A small brushed motor drives a toy's gearbox through this pinion, at 9,000 rpm and with up to about 0.9 mN m before a clutch farther down slips. The motor's shaft is 2 mm thick, knurled, and stands 9 mm out of the can, whose boss takes up the first 1.6 mm; the mating acetal crown wheel has 24 teeth of module 0.5, which cross the shaft between 3.1 and 4.2 mm from the can, and the stage must reduce 3:1. Around the pinion is a bore of 6.2 mm that ends 7.3 mm from the can; the gearbox is greased once for life and should run quietly, and 100,000 pinions are needed a year.

A reduction of 3:1 on 24 teeth leaves eight teeth, 4 mm across at pitch and 5 mm over the tips, which clears the bore around it.

The load is small: 0.9 mN m at a radius of 2 mm is 0.45 N on the teeth. The tight spot is the ring between bore and tooth roots, only 0.4 mm thick. It has to stretch over the shaft, because the bore is 1.96 mm. Nylon takes that 2% stretch, damps noise at this speed and runs well against acetal, so the pinion is moulded in PA6.

It is 5 mm long, far more than the 1.1 mm of mesh needs, because the length gives the press fit its grip. Pressed on until it is 0.4 mm off the boss, it covers the shaft from 2 to 7 mm and still ends inside its bore.

The part in build123d (millimetres):

```python
"""Motor pinion."""

import math
from build123d import *

MODULE, BACKLASH = 0.5, 0.06
MOTOR_TEETH = 8
SHAFT_D = 2
PINION_L = 5


def polar(r, degrees):
    return r * math.cos(math.radians(degrees)), r * math.sin(math.radians(degrees))


def teeth(count, z0, z1):
    """An involute spur gear of 20 degrees pressure angle, with a tooth on +x."""
    pitch = MODULE * count / 2
    base, tip, root = pitch * math.cos(math.radians(20)), pitch + MODULE, pitch - 1.25 * MODULE
    involute = lambda r: math.degrees(math.tan(a := math.acos(min(base / r, 1))) - a)
    half = lambda r: 90 / count - math.degrees(BACKLASH / 4 / pitch) + involute(pitch) - involute(r)
    radii = [max(root, base), (max(root, base) + tip) / 2, tip]
    edges = []
    for k in range(count):
        middle, following = 360 * k / count, 360 * (k + 1) / count
        rising, falling = ([Vector(*polar(r, middle + s * half(r)), z0) for r in radii[::-s]] for s in (-1, 1))
        feet = [Vector(*polar(root, a), z0) for a in (middle + half(root), following - half(root))] if root < base else []
        floor = [falling[-1], *feet, Vector(*polar(radii[0], following - half(radii[0])), z0)]
        edges += [Edge.make_three_point_arc(*rising), Edge.make_line(rising[-1], falling[0]), Edge.make_three_point_arc(*falling), *map(Edge.make_line, floor, floor[1:])]
    return Solid.extrude(Face(Wire(edges)), (0, 0, z1 - z0))


with BuildPart() as pinion:
    add(teeth(MOTOR_TEETH, 0, PINION_L))  # it is pressed on until it stands just clear of the motor's boss
    Hole(SHAFT_D / 2 - 0.02)

result = pinion.part
```
